On each side of a small driverless vehicle a rocking beam joins the drive wheel to the castor ahead of it; positions are in mm ahead of the drive axle and above the floor. It carries a pivot boss of 36 diameter at (195, 120), a wheel hub with a 58 pilot and four M6 screws on a 74 circle at (0, 100), bolted through to a gearmotor behind, and an 8 thick castor pad whose underside is at 145 and whose bolt is at 300 and 27 outboard of the beam's mid-plane, with 38 of trail and a 125 × 32 wheel that must swivel clear of the beam, while two M6 screws 138 behind the axle, at heights 78 and 118, hold ballast. A fixed 20 mm pin at (70, 60) must limit the swing to 3° each way; the pivot bears 1,200 N at worst, the beam must stay between 25 and 158 above the floor, and 20 a year are needed.

All interfaces lie side by side along one beam, so a single flat plate can hold them: 10 mm S235, laser-cut, then drilled and tapped. A folded or boxed beam would put a second wall in the way of hub and gearmotor.

With its wheel trailing outward, to 338, the castor takes 195 / 338 of the 1,200 N, or 692 N. Towards the castor the plate tapers, with the pad welded along its top edge. At 230 mm ahead it is still 24 mm deep and sees 692 × 108 / (10 × 24² / 6) = 78 MPa in bending before the pad helps. With the wheel trailing sideways, away from the vehicle, the castor takes 195 / 300 of the load, or 780 N, at 27 + 38 = 65 mm beside the plate's middle. That twists the same section by 780 × 65 = 50,700 N mm, or 50,700 / (0.256 × 24 × 10²) = 83 MPa in shear. With 780 × 70 / 960 = 57 MPa in bending it makes √(57² + 3 × 83²) = 155 MPa, still below the 235 MPa at which S235 yields. Beyond 230 mm the welded pad takes over.

The swing stop is a 34.5 mm hole round the 20 mm pin. Its 7.25 mm of play, 139 mm from the pivot, gives 3°, so no extra stop is needed.

The boss hole is 36.4 to let the boss slip in for welding. The hub's hole is 58.4 round its pilot. Ten millimetres give the ballast screws a full M6 thread.

The part in CadQuery (millimetres):

```python
"""Bogie plate. x runs outward from the vehicle's middle, y backward from the drive axle, so that places ahead of it are negative, and z up from the floor."""

import cadquery as cq

CLEAR = {2: 2.4, 2.5: 2.9, 3: 3.4, 4: 4.5, 5: 5.5, 6: 6.6, 8: 9, 12: 13.5}  # ISO 273 clearance holes
CASTOR_Z = 145
PIVOT_Y = 195
PIVOT_Z = 120
BOSS_D = 36
STOP_Y = 70
STOP_Z = 60
STOP_HOLE = 34.5
BOGIE_X = (163, 173)
WHEEL_D = 200
AXLE_Z = WHEEL_D / 2
HUB_PILOT = 58
HUB_PCD = 74
WEIGHT_SCREWS = [(138, 78), (138, 118)]

thickness = BOGIE_X[1] - BOGIE_X[0]

plate = (
    cq.Workplane("YZ", origin=(BOGIE_X[0], 0, 0))
    .polyline([
        (-246, CASTOR_Z),
        (-246, CASTOR_Z - 8),
        (-192, 82),
        (-192, 30),
        (-50, 30),
        (160, 52),
        (160, CASTOR_Z + 3),
        (-150, CASTOR_Z + 3),
        (-160, CASTOR_Z),
    ])
    .close()
    .extrude(thickness)
)

# corner radii, by (y, z) of the corner
for y, z, radius in [(-192, 82, 20), (-192, 30, 30), (-50, 30, 40), (160, 52, 12), (160, CASTOR_Z + 3, 12)]:
    corner = cq.selectors.NearestToPointSelector((sum(BOGIE_X) / 2, y, z))
    plate = plate.edges("|X").edges(corner).fillet(radius)

plate = (
    plate
    .pushPoints([(-PIVOT_Y, PIVOT_Z)]).circle((BOSS_D + 0.4) / 2).cutBlind(thickness)
    .pushPoints([(-STOP_Y, STOP_Z)]).circle(STOP_HOLE / 2).cutBlind(thickness)
    .pushPoints([(0, AXLE_Z)]).circle((HUB_PILOT + 0.4) / 2).cutBlind(thickness)
    .pushPoints(WEIGHT_SCREWS).circle(6 / 2).cutBlind(thickness)
    .center(0, AXLE_Z).polarArray(HUB_PCD / 2, 45, 360, 4).circle(CLEAR[6] / 2).cutBlind(thickness)
)

result = plate
```
